This panel closes the back of an electric pasta cooker and carries its mains entry. Heights are from the counter, sideways positions from the centreline (+ right, seen from the front), depths from the panel's outer face.

- Side panels: outer faces at ±199.1 mm. Their 20 mm rear flanges lie against this panel's inside, and their bottom flanges reach 28 mm inward.
- Deck: underside at 314 mm. Its skirt hangs against the outer face down to 275 mm and sheds boil-over.
- Removable bottom: top face at 11.2 mm, held here by one M4 screw from below, on the centreline, 11 mm in.
- At height 45 mm: an M20 cord gland at +50 and an M10 reset bush at -20.
- Terminal block: M4 screws at +120, heights 24 and 66 mm.
- The cord may be pulled outward with 100 N.
- Warm air leaves near the top through at least 2,400 mm², with no way in for water running down.
- Quantity: 2,000 a year.

Air has to get out where water runs down, so I use louvres with hoods that open only downward. Twelve of them, 60 mm long and 5 mm proud, give about 12 x 221 = 2,650 mm². The top row ends 20 mm below the deck's skirt.

That many formed openings suit a turret punch with a louvre tool. The panel is 0.91 mm 304 sheet, and 10 mm of flat metal stays between rows.

The sheet is 396 mm wide and reaches up to 312 mm, so 37 mm of it lies behind the skirt. At the bottom a 20 mm flange turns forward. It stiffens the edge below the cord gland against the 100 N pull, and a 6 mm hole in it takes the collar of an M4 weld nut for the bottom's screw. The flange is cut back to 338 mm, which leaves 2 mm to each side panel's bottom flange.

The part in FreeCAD (millimetres):

```python
"""Rear panel. Reaches up behind the deck's skirt, which sheds water over it. y = 0 is its outer face"""

import math

import FreeCAD as App
import Part
from FreeCAD import Vector

THICK = 0.91
BASE = 1.21
BEND_R = 1  # inside radius on the brake
WIDTH = 400
HEIGHT = 315
POST = 30
SIDE_FLANGE = 28
FLANGE = 20
FOOT_H = 10
SCREW_IN = 11
CLEAR = 4.5
SCREW_HOLE = 6
LOUVRE, LOUVRE_PITCH, LOUVRES, LOUVRE_Z = (60, 10, 5), (80, 20), (4, 3), 230  # warm air leaves here, under hoods
BASE_Z = FOOT_H + BASE
SIDE_X, SIDE_H = WIDTH / 2 - THICK, HEIGHT - THICK - BASE_Z
REAR_W, REAR_H, REAR_FLANGE_W = 2 * SIDE_X - 2, SIDE_H - 2, 2 * (SIDE_X - SIDE_FLANGE - 2)
LEG_PITCH = 40
SENSOR_AT = (-LEG_PITCH / 2, 512)
RESET_D = 10
CORD_GLAND = 20
CORD_X = 50
STRIP_X = 120
ENTRY_Z = 45
STRIP_SCREWS = 42

STRIP_HOLES = [(STRIP_X, ENTRY_Z + z / 2) for z in (-STRIP_SCREWS, STRIP_SCREWS)]
REAR_HOLES = (*[(x, z, CLEAR) for x, z in STRIP_HOLES], (CORD_X, ENTRY_Z, CORD_GLAND + 0.2), (SENSOR_AT[0], ENTRY_Z, RESET_D + 0.2))


def prism(points, direction):
    return Part.Face(Part.makePolygon(points + points[:1])).extrude(direction)


def louvre():
    """The outside of a hood that is open toward -z."""
    length, width, high = LOUVRE
    slope = prism(
        [Vector(-length, 0, -width / 2), Vector(-length, high, -width / 2), Vector(-length, 0, width / 2)],
        Vector(2 * length, 0, 0),
    )
    plan = [(-length / 2, 0), (length / 2, 0), (length / 2 - high, high), (high - length / 2, high)]
    return prism([Vector(x, y, -width / 2) for x, y in plan], Vector(0, 0, width)).common(slope)


edge = BEND_R + THICK
left = -REAR_W / 2


def bend(radius):
    """Quarter circle from the flange up to the panel."""
    y, z = -edge, BASE_Z + edge
    s = radius * math.sqrt(0.5)
    return Part.Arc(Vector(left, y, z - radius), Vector(left, y + s, z - s), Vector(left, y + radius, z)).toShape()


upright = Part.makePolygon([
    Vector(left, 0, BASE_Z + edge),
    Vector(left, 0, BASE_Z + REAR_H),
    Vector(left, -THICK, BASE_Z + REAR_H),
    Vector(left, -THICK, BASE_Z + edge),
])
flange = Part.makePolygon([  # the flange stiffens it under the cord's anchorage
    Vector(left, -edge, BASE_Z + THICK),
    Vector(left, -FLANGE, BASE_Z + THICK),
    Vector(left, -FLANGE, BASE_Z),
    Vector(left, -edge, BASE_Z),
])
profile = Part.Wire([bend(edge), *upright.Edges, bend(BEND_R), *flange.Edges])
rear = Part.Face(profile).extrude(Vector(REAR_W, 0, 0))

for x in (-REAR_FLANGE_W / 2 - 2 * POST, REAR_FLANGE_W / 2):  # room for the sides' flanges
    rear = rear.cut(Part.makeBox(2 * POST, 3 * FLANGE, FLANGE, Vector(x, -1.5 * FLANGE, BASE_Z + edge - FLANGE)))
for x, z, d in REAR_HOLES:
    rear = rear.cut(Part.makeCylinder(d / 2, THICK, Vector(x, 0, z), Vector(0, -1, 0)))
rear = rear.cut(Part.makeCylinder(SCREW_HOLE / 2, BASE_Z + edge, Vector(0, -SCREW_IN, 0)))

hood = louvre()
for i in range(LOUVRES[0]):
    for j in range(LOUVRES[1]):
        x = (i - (LOUVRES[0] - 1) / 2) * LOUVRE_PITCH[0]
        z = LOUVRE_Z + (j - (LOUVRES[1] - 1) / 2) * LOUVRE_PITCH[1]
        rear = rear.fuse(hood.translated(Vector(x, 0, z))).cut(hood.translated(Vector(x, -THICK, z)))

result = rear.removeSplitter()
Part.show(result)
```
